Two of these pieces, made alike, close round the place where a drone's leg meets its skid. One shape must serve both sides: 2,400 a year.

Datum: the skid's axis, where the leg's axis crosses it. Skid and leg are 18 mm phenolic tubes at right angles. The leg's end stops 13 mm from the datum. Both tubes are cross-drilled for M3 bolts, square to the plane of the two tubes: one through the skid at the datum, one through the leg 19 mm up. M3 x 30 bolts and locknuts are in stock.

A foam foot begins 24.5 mm along the skid from the datum and stands 14.5 mm below its axis; stay inside both. The leg leans 24° sideways from upright. The ground pushes up with 177 N on landing, so 72 N of it acts square to the plane of the two tubes. Expect mud, stones and chemicals.

At 2,400 a year from one cavity, injection moulding pays, and glass-filled nylon is tough enough for stones. The joint splits in the plane of the two tubes, so each half draws straight out of the mould, and a half turned over fits its partner.

Each half covers 17 mm of skid to either side and reaches 32 mm up the leg's axis. That stops 7.5 mm short of the foot and gives the leg 19 mm of grip beyond its end. Walls are about 2.5 mm round the tubes, which keeps the joint 11.5 mm below the skid's axis, 3 mm inside the foot. The ends have 1.5° of draft.

The halves stay 0.5 mm apart, so the bolts squeeze the tubes. Bosses about 9 mm across give head and nut flat seats 12 mm from the split: 24 mm of the 30 mm bolt, with 6 mm left for the nut.

The model, in OpenSCAD:

```openscad
// Skid tee. One of two equal halves; the split is at z = 0.

$fn = 96;
eps = 0.01;

M3_CLEAR = 3.4;
LEG_D = 18;
TEE_WALL = 2.5;
TEE_GAP = 0.5;
TEE_DRAFT = 1.5;
TEE_RUN = 17;
TEE_BRANCH = 32;
TEE_BOLT = 19;
TEE_BOSS_D = 9;
TEE_SEAT = 12;

outside = LEG_D + 2 * TEE_WALL;

// The tubes that a skid tee shuts round: the skid along x, the leg along y.
module skid_tee_tubes() {
    rotate([0, 90, 0]) cylinder(d = LEG_D, h = 120, center = true);
    translate([0, 0.5, 0]) rotate([-90, 0, 0]) cylinder(d = LEG_D, h = 60);
}

// The block that bounds the tee, its sides drafted from the split upwards.
module limits() {
    size = [2 * TEE_RUN, TEE_BRANCH + outside];
    inset = outside * tan(TEE_DRAFT);
    translate([0, (TEE_BRANCH - outside) / 2, TEE_GAP / 2])
        linear_extrude(height = outside,
                       scale = [1 - 2 * inset / size[0], 1 - 2 * inset / size[1]])
            square(size, center = true);
}

module tee() {
    difference() {
        intersection() {
            union() {
                rotate([0, 90, 0]) cylinder(d = outside, h = 4 * TEE_RUN, center = true);
                rotate([-90, 0, 0]) cylinder(d = outside - 0.4, h = 2 * TEE_BRANCH);
                for (y = [0, TEE_BOLT])
                    translate([0, y, 0])
                        cylinder(r1 = TEE_BOSS_D / 2 + 0.6, r2 = TEE_BOSS_D / 2, h = TEE_SEAT);
            }
            limits();
        }
        skid_tee_tubes();
        for (y = [0, TEE_BOLT])
            translate([0, y, -eps]) cylinder(d = M3_CLEAR, h = TEE_SEAT + 2 * eps);
    }
}

tee();
```
